As a gripper is lowered over a sheet-metal housing, four of these guides bring it into line from up to 40 mm off, and they must not catch on the housing's edges on the way up either. Each is joined at mid-height to the face of an aluminium crossbar, 30 mm high, and carries a 6 mm plastic lining held by M5 countersunk screws 12 long, whose tips must not stand out at the back. The housing leans on a guide's end with up to 60 N, and 240 are needed a year.

Both ends flare away from the housing, so it meets a slope whether the gripper goes down or up. Each flare is 85 long at 35 degrees and stands out 49 mm, more than the 40 asked. Between the two bends about 194 mm stay flat.

I weld the strip to its aluminium crossbar and it must also bend, which points to 5052-H32. It takes the 18 mm inside radius, three times the thickness, where 6061-T6 would risk cracking.

At 6 thick the strip gives the screws six millimetres of thread and ends flush with their tips. Eight M5 threads hold the lining, four on the straight and two on each flare. With 50 of width, 60 N at the tip bends the strip beside the crossbar with 9.4 Nm / 300 mm³ = 31 MPa, low enough for metal softened by the weld. It is laser-cut, bent on the brake, then tapped.

The part in FreeCAD (millimetres):

```python
"""Side strip. The origin is the corner of its upper bend, on the face that meets the crossbar, whose mid-height is at z = -102.5."""

import FreeCAD as App
import Part
from FreeCAD import Vector
from math import cos, radians, sin, tan

STRIP_T = 6
STRIP_R = 18
GUIDES = {  # width, straight length, flare's length and angle, flared at the top too; pairs of screws down from z = 0, and along a flare
    "Long": (80, 960, 80, 35, False, (50, 270, 490, 710, 930), (25, 65)),
    "Rear": (80, 250, 75, 35, False, (60, 210), (55,)),
    "Side": (50, 205, 85, 35, True, (30, 175), (65,)),
}
LINING_EDGE = 14
X = Vector(1, 0, 0)
Y = Vector(0, 1, 0)
BOTH = (-1, 1)


def polar(r, angle):
    return (r * cos(radians(angle)), r * sin(radians(angle)))


def bent_strip(points, outer, width, t, r):
    """A strip of thickness t between the hollow face's points and the outer ones, in (x, z), with bends of inside radius r."""
    corners = [Vector(x, -width / 2, z) for x, z in points + outer[::-1]]
    strip = Part.Face(Part.makePolygon(corners + corners[:1])).extrude(Y * width)
    for bends, radius in ((points[1:-1], r), (outer[1:-1], r + t)):
        middles = [Vector(x, 0, z) for x, z in bends]
        edges = [e for e in strip.Edges if any((e.CenterOfMass - m).Length < 1e-4 for m in middles)]
        strip = strip.makeFillet(radius, edges)
    return strip


def drill(shape, d, depth, face, *spots):
    """Holes that enter at the spots, from the side that 'face' points to."""
    for spot in spots:
        shape = shape.cut(Part.makeCylinder(d / 2, depth, spot, -face))
    return shape


def guide_path(kind, out=0, start=0):
    """A guide's hollow face in (x, z), or what lies 'out' from it: its straight part runs down from z = 0, and its flares lean toward +x."""
    _, straight, flare, angle, twice, *_ = GUIDES[kind]
    run, spread = polar(flare, angle)
    past = out * tan(radians(angle / 2))
    tip_x, tip_z = spread - out * cos(radians(angle)), run + out * sin(radians(angle))
    top = [(tip_x, tip_z), (-out, past)] if twice else [(-out, -start)]
    return [*top, (-out, -straight - past), (tip_x, -straight - tip_z)]


def guide_screws(kind, out):
    """Each lining screw's point on the face that lies 'out' from the hollow one, and the way that face looks."""
    width, straight, _, angle, twice, levels, on_flare = GUIDES[kind]
    pairs = [(Vector(-out, 0, -z), -X) for z in levels]
    for s, z in ((-1, -straight), (1, 0))[:1 + twice]:
        along, face = Vector(sin(radians(angle)), 0, s * cos(radians(angle))), Vector(-cos(radians(angle)), 0, s * sin(radians(angle)))
        pairs += [(Vector(0, 0, z) + along * distance + face * out, face) for distance in on_flare]
    return [(spot + Y * (s * (width / 2 - LINING_EDGE)), face) for spot, face in pairs for s in BOTH]


kind = "Side"

part = bent_strip(guide_path(kind), guide_path(kind, STRIP_T), GUIDES[kind][0], STRIP_T, STRIP_R)
for spot, face in guide_screws(kind, STRIP_T):
    part = drill(part, 5, STRIP_T, face, spot)

result = part
Part.show(result)
```
